- Half of a housing that holds a push switch at the side edge of a robot's large screen. Two halves, front and back, make one housing; there is one at each side. 8,000 halves a year.
- Datum: the screen's side edge, in the mid-plane of its thickness.
- The screen's case is 27 thick, and its edge curves inward all the way from the mid-plane to each face, where it lies 5 inboard. Each face has 3.2 holes 9 inboard of the edge, 16 above and below the switch's axis, open from inside the case.
- Switch: neck 25 across and 6.5 long, between a 29 bezel outside and a collar inside. It looks sideways, away from the screen, and reaches 14 behind its bezel.
- Its leads leave the case at the edge, in the mid-plane.
- Guests press it firmly; no screws may show.
- One shape should serve all four places.

All four places are the same if the housing splits in the screen's mid-plane and is symmetrical above and below the switch. One moulding tool then makes every half, in white ABS with a 2.5 wall.

Each half is 51 wide, 82 high and 30.5 deep, rounded toward its crown. A recess 13.5 deep takes half the screen's thickness, so the two halves grip the edge between them. The recess sides lean 4 degrees, because the tool's halves shut on each other there.

The outer end stands 20.5 beyond the screen's edge. With 14 of switch behind the bezel, 6.5 remains for the leads to turn. A half-round of 25.2 in each shell closes round the switch's neck, and bezel and collar keep it from falling out or being pushed through. The neck is longer than the curved end wall is thick, which leaves the switch about 1.9 of play in and out, so it is bonded into the rear half.

Two bosses meet the screen's face at the given holes. Tapping screws enter them from inside the case, so none is visible.

The part in CadQuery (millimetres):

```python
"""Button shell. Half of a side button's body; the four are alike.

The origin lies 5 inboard of the screen's edge, in the mid-plane of its thickness and on the switch's axis. x points outward, z up, and the crown lies toward -y.
"""

import math
import cadquery as cq

THIN = 2.5  # small shells
SHUT_OFF = 4  # draft of a notch's sides, where the halves of the tool shut on each other
PILOT, BOSS_D = 2.3, 6.4  # for 2.9 tapping screws
SCREEN_A = 180.5
SCREEN_T = 27
BUTTON_X = 175.5
BUTTON_A = 25.5
BUTTON_B = 41
BUTTON_T = 61
BUTTON_SCREW = (171.5, 16)
SWITCH_D = 25
SIDES = (-1, 1)


def spread(a, b, count):
    return [a + (b - a) * k / (count - 1) for k in range(count)]


def peg(at, way, d, length, draft):
    """A round peg from at along way; with draft it widens as it goes."""
    return cq.Solid.makeCone(d / 2, d / 2 + length * math.tan(math.radians(draft)), length, cq.Vector(*at), cq.Vector(*way))


def oval(a, b, full, y):
    """A closed outline of four rounded corners, at depth y."""
    edges = []
    for sx, sy in ((1, 1), (-1, 1), (-1, -1), (1, -1)):
        corner = [(a, 0), (a, full * b), (full * a, b), (0, b)]
        edges.append(cq.Edge.makeBezier([cq.Vector(sx * u, y, sy * v) for u, v in corner][:: sx * sy]))
    return cq.Wire.assembleEdges(edges)


def crowned(section, seam, crown, rounding, wall=0.0, start=10, count=7):
    """A body that rounds in from its seam to a flat crown. section(inset, depth) is its outline. With wall, the room inside, open at the seam."""
    way, wires = math.copysign(1, crown - seam), []
    seam, crown = seam - way * bool(wall) * 0.5, crown - way * wall
    first, last = math.radians(start), math.radians(84)
    for t in spread(first, last, count):
        inset = wall + (rounding - min(wall, rounding / 2)) * (math.cos(first) - math.cos(t)) / (math.cos(first) - math.cos(last))
        depth = seam + (crown - seam) * (math.sin(t) - math.sin(first)) / (math.sin(last) - math.sin(first))
        wires.append(section(inset, depth))
    return cq.Workplane(obj=cq.Solid.makeLoft(wires))


SCREEN_SEAM = SCREEN_T / 2


def button_body(wall=0.0):
    return crowned(lambda inset, y: oval(BUTTON_A - inset, BUTTON_B - inset, 0.66, y), 0, -BUTTON_T / 2, 19, wall, 4)


# Room for the screen's edge, and half the hole for the switch
floor = SCREEN_A - BUTTON_X + 0.3 - SCREEN_SEAM * math.tan(math.radians(SHUT_OFF))
screen_room = (
    cq.Workplane(cq.Plane(origin=(floor - 45, -SCREEN_SEAM, 0), xDir=(1, 0, 0), normal=(0, 1, 0)))
    .rect(90, 180)
    .extrude(SCREEN_SEAM + 1, taper=-SHUT_OFF)
)
switch_hole = cq.Workplane("YZ", origin=(15, 0, 0)).circle((SWITCH_D + 0.2) / 2).extrude(60)

shell = button_body().cut(button_body(THIN)).cut(screen_room).cut(switch_hole)

# Bosses for tapping screws, from their tops into the wall
tops = [(BUTTON_SCREW[0] - BUTTON_X, -SCREEN_SEAM, u * BUTTON_SCREW[1]) for u in SIDES]
for top in tops:
    shell = shell.union(cq.Workplane(obj=peg(top, (0, -1, 0), BOSS_D, BUTTON_T / 2 - SCREEN_SEAM - 1.5, 0.6)))
for top in tops:
    shell = shell.cut(cq.Workplane(obj=peg(top, (0, -1, 0), PILOT, BUTTON_T / 2 - SCREEN_SEAM - 3, -0.5)))

result = shell
```
